- Job: closes the window at the rear of a welding robot's base and carries its electrical sockets, an earth terminal and an oil drain coupling.
- Datum: middle of the window, x level, y up.
- Window: 320 x 104 mm. Round it the base has M6 threads at (±175, ±66) and (0, ±66).
- Two sockets, each with a 140 x 44 mm flange outside, a 110 x 33 mm hood that passes inward, and M4 screws at ±65, ±16 from its own middle. The flange is 5 mm thick, the screws 10 mm long.
- Oil coupling: M12 thread, screwed in from outside.
- Earth terminal: M6 thread, on the inner side.
- Load: plugs pushed and pulled by hand.
- Surroundings: spatter and dripping water.
- 600 a year.

The sockets and the oil coupling have to be fixed from outside, because the base behind the plate is hard to reach. So the threads are in the plate itself, and they set its thickness. In 6 mm the M12 coupling finds 3.4 turns; 3 mm would give it fewer than two. The M4 screws use 5 mm.

The outline is 380 x 160 mm, which laps the window by 30 mm at the ends and 28 mm above and below, with room for the six M6 screws.

The sockets sit 78 mm either side of the middle. Their flanges then stand 16 mm apart, and both hoods pass well inside the window. Their openings are 112 x 35 mm, 1 mm clear of the hood all round. The oil coupling goes above the middle and the earth terminal below it, between the sockets.

A flat plate with many openings suits laser cutting in S235. It is then tapped and powder coated against the wet.

The base is earthed through this plate, and an unbroken coat would insulate it. So every thread is plugged before coating, and bare metal is left in a 16 mm circle round the earth terminal on the inner side and in a 12 mm circle under the head of each M6 screw outside. The rims round these heads are painted over once the screws are tight, and the path from the terminal to the base is measured before power goes on.

CAD program (CadQuery, mm):

```python
"""Connector plate."""

import cadquery as cq

TAPPED_M4, TAPPED_M6 = 4, 6
CLEARANCE = {6: 6.6}  # ISO 273


def corners(x, y):
    return [(i * x, j * y) for i, j in ((1, 1), (-1, 1), (-1, -1), (1, -1))]


NIPPLE = 12  # thread
CONNECTOR_PLATE = (380, 160, 12)  # length, width, corner radius
CONNECTOR_SHEET = 6
CONNECTOR_BOLTS = [*corners(175, 66), (0, 66), (0, -66)]
SOCKETS_AT = [(-78, 0), (78, 0)]  # power and signal
SOCKET_WINDOW = (112, 35, 4)  # length, width, corner radius
SOCKET_BOLTS = [(x + dx, y + dy) for x, y in SOCKETS_AT for dx, dy in corners(65, 16)]
DRAIN_AT = (0, 38)  # the oil of axis 1 is drawn off here
EARTH_AT = (0, -36)

length, width, radius = CONNECTOR_PLATE
thickness = CONNECTOR_SHEET

piece = (
    cq.Workplane("XY")
    .rect(length, width)
    .extrude(thickness)
    .edges("|Z")
    .fillet(radius)
    .faces(">Z")
    .workplane(origin=(0, 0, 0))
    .pushPoints(CONNECTOR_BOLTS)
    .hole(CLEARANCE[6])
    .pushPoints(SOCKET_BOLTS)
    .hole(TAPPED_M4)
    .pushPoints([EARTH_AT])
    .hole(TAPPED_M6)
    .pushPoints([DRAIN_AT])
    .hole(NIPPLE)
)

window_length, window_width, window_radius = SOCKET_WINDOW
windows = (
    cq.Workplane("XY")
    .pushPoints(SOCKETS_AT)
    .rect(window_length, window_width)
    .extrude(thickness)
    .edges("|Z")
    .fillet(window_radius)
)

result = piece.cut(windows)
```
